A drone's spray head hangs from a 28 mm tube, and this part joins the two and closes the head's top. Measure from the head's top face, up being positive. The tube ends at +10 mm and is held by an M4 cross bolt at +22 mm. The head has an M46 x 1.5 internal thread below a recess 50.8 mm wide and 2.6 mm deep, for an O-ring of 3 mm cord. Inside, a motor's top lies at -12 mm; its 9.95 mm neck rises through this part and needs an O-ring of 2.5 mm cord. The motor's lead has a 9.5 mm plug that must pass through. A hose runs down beside it, its near side 32 mm from the axis at the datum. Liquid inside reaches 1 bar, with pesticide and constant vibration. 2,000 a year.

Everything here is round and on one axis: a tube socket, two seals and a thread. That makes it a turned part, in 6061-T6, worked from both ends and then cross drilled, and anodised against the pesticide.

The socket is 28.1 mm wide and 22 mm deep, in a 34 mm sleeve. That leaves about 3 mm of wall round the bolt hole.

Below, a 57 mm flange lands on the head's top face. Metal meets metal there, so the big O-ring in the recess is always squeezed by 0.4 mm. The threaded spigot ends at -10 mm, 2 mm above the motor, which squeezes the small ring by a fifth. At 1 bar the liquid pushes the cap up with about 200 N, little for 6 mm of M46 thread. But vibration can work a dry thread loose, and little more than a quarter turn back takes all 0.4 mm of squeeze off the big ring. The thread is therefore screwed home with three drops of low-strength threadlocker, spaced round it and kept off the rings. Anodised aluminium hardly sets it, so both threads first get its activator, and it cures before liquid comes in. On so wide a thread even this grade holds the cap, yet lets it be unscrewed for new rings, by a wrench on a 28 mm bar bolted into the socket.

A 10 mm hole through the middle guides the neck and lets the plug through. The flange stays about 3.5 mm clear of the hose.

The part in build123d (millimetres):

```python
"""Nozzle cap. The head's top face, from which the brief measures, lies at z = -236; up is +z."""

import math
from collections import namedtuple
from build123d import *

UP = (Align.CENTER, Align.CENTER, Align.MIN)
Z = Vector(0, 0, 1)
Hole = namedtuple("Hole", "at along d depth tap pitch sink reamed", defaults=(0, 0, 0, False))  # tap: depth of thread; pitch: if not coarse; sink: countersink
COARSE = {3: 0.5, 4: 0.7, 5: 0.8, 6: 1, 8: 1.25}


def tan(degrees):
    return math.tan(math.radians(degrees))


LEAD_HOLE = 10
STALK_D = 28
STALK_Z = (-32, -226)
STALK_PINS = (-50, -214)
SOCKET_R, SLEEVE_R = STALK_D / 2 + 0.05, 17
NOZZLE_TOP = -236
NOZZLE_CAP_OUT = [(16, -204), (17, -205), (17, -219), (23, -221), (27, -226), (28.5, -232), (28.5, NOZZLE_TOP), (21.8, NOZZLE_TOP), (21.8, -239), (23, -239), (23, -245), (22, -246)]  # the thread, from -239 to -245, is set in threadlocker


def facing(at, along):
    """A place whose z points along the given way."""
    return Plane(origin=at, z_dir=along).location


def neighbours(points):
    return zip([points[-1], *points[:-1]], points, [*points[1:], points[0]])


def anticlockwise(points):
    return list(points) if sum(p[0] * q[1] - p[1] * q[0] for _, p, q in neighbours(points)) > 0 else list(points)[::-1]


def inset(points, by):
    """The outline with every side moved inward."""
    out = []
    for a, p, b in neighbours([Vector(*p) for p in anticlockwise(points)]):
        m, n = Z.cross((p - a).normalized()), Z.cross((b - p).normalized())
        q = p + (m + n) * (by / (1 + m.dot(n)))
        out.append((q.X, q.Y))
    return out


def outline(points, radius=0, by=0, z=0, hollows=False):
    """A face at height z with rounded outer corners, moved inward by so much; hollows: the inner corners too."""
    corners = inset(points, by)
    with BuildSketch(mode=Mode.PRIVATE) as sketch:
        Polygon(*corners, align=None)
        for outer, size in ((True, radius and max(radius - by, 0.8)), (False, hollows and radius + by)):
            spots = [Vector(*p) for a, p, b in neighbours(corners) if ((p[0] - a[0]) * (b[1] - p[1]) > (p[1] - a[1]) * (b[0] - p[0])) == outer]
            if size and spots:
                fillet([v for v in sketch.vertices() if any((Vector(v) - p).length < 1e-4 for p in spots)], size)
    return Pos(0, 0, z) * sketch.face()


def spun(profile, mode=Mode.ADD):
    """Adds the solid of revolution about z of a profile of (radius, z)."""
    revolve(Plane.XZ * outline(profile), Axis.Z, mode=mode)


def rod(d, z0, z1, mode=Mode.ADD):
    with Locations((0, 0, min(z0, z1))):
        Cylinder(d / 2, abs(z1 - z0), align=UP, mode=mode)


def drill_size(hole):
    return round((hole.d - (hole.pitch or COARSE[hole.d])) * 20) / 20 if hole.tap else hole.d


def drill(holes, point_angle=118):
    """Takes drilled and tapped holes out; depth counts to the end of the full diameter."""
    for hole in holes:
        core = drill_size(hole)
        with Locations(facing(hole.at, hole.along)):
            rod(core, -0.5, hole.depth, Mode.SUBTRACT)
            if point_angle < 180:
                with Locations((0, 0, hole.depth)):
                    Cone(core / 2, 0, core / 2 / tan(point_angle / 2), align=UP, mode=Mode.SUBTRACT)
            if hole.tap:
                rod(hole.d, -0.5, hole.tap, Mode.SUBTRACT)
        if hole.sink:
            lead_in(hole.at, hole.along, hole.d, (hole.sink - hole.d) / 2)


def lead_in(at, along, d, size=0.5):
    """Chamfers the mouth of a bore."""
    with Locations(facing(at, along) * Pos(0, 0, -1)):
        Cone(d / 2 + size + 1, d / 2 - 0.2, size + 1.2, align=UP, mode=Mode.SUBTRACT)


NOZZLE_CAP_IN = [(LEAD_HOLE / 2, NOZZLE_CAP_OUT[-1][1]), (LEAD_HOLE / 2, STALK_Z[1]), (SOCKET_R, STALK_Z[1]), (SOCKET_R, NOZZLE_CAP_OUT[0][1] - 0.5), (SOCKET_R + 0.5, NOZZLE_CAP_OUT[0][1])]
NOZZLE_CAP_HOLES = [Hole((0, SLEEVE_R, STALK_PINS[1]), (0, -1, 0), 4.5, 35)]

with BuildPart() as cap:
    spun([*NOZZLE_CAP_OUT, *NOZZLE_CAP_IN])
    drill(NOZZLE_CAP_HOLES)

result = cap.part
```
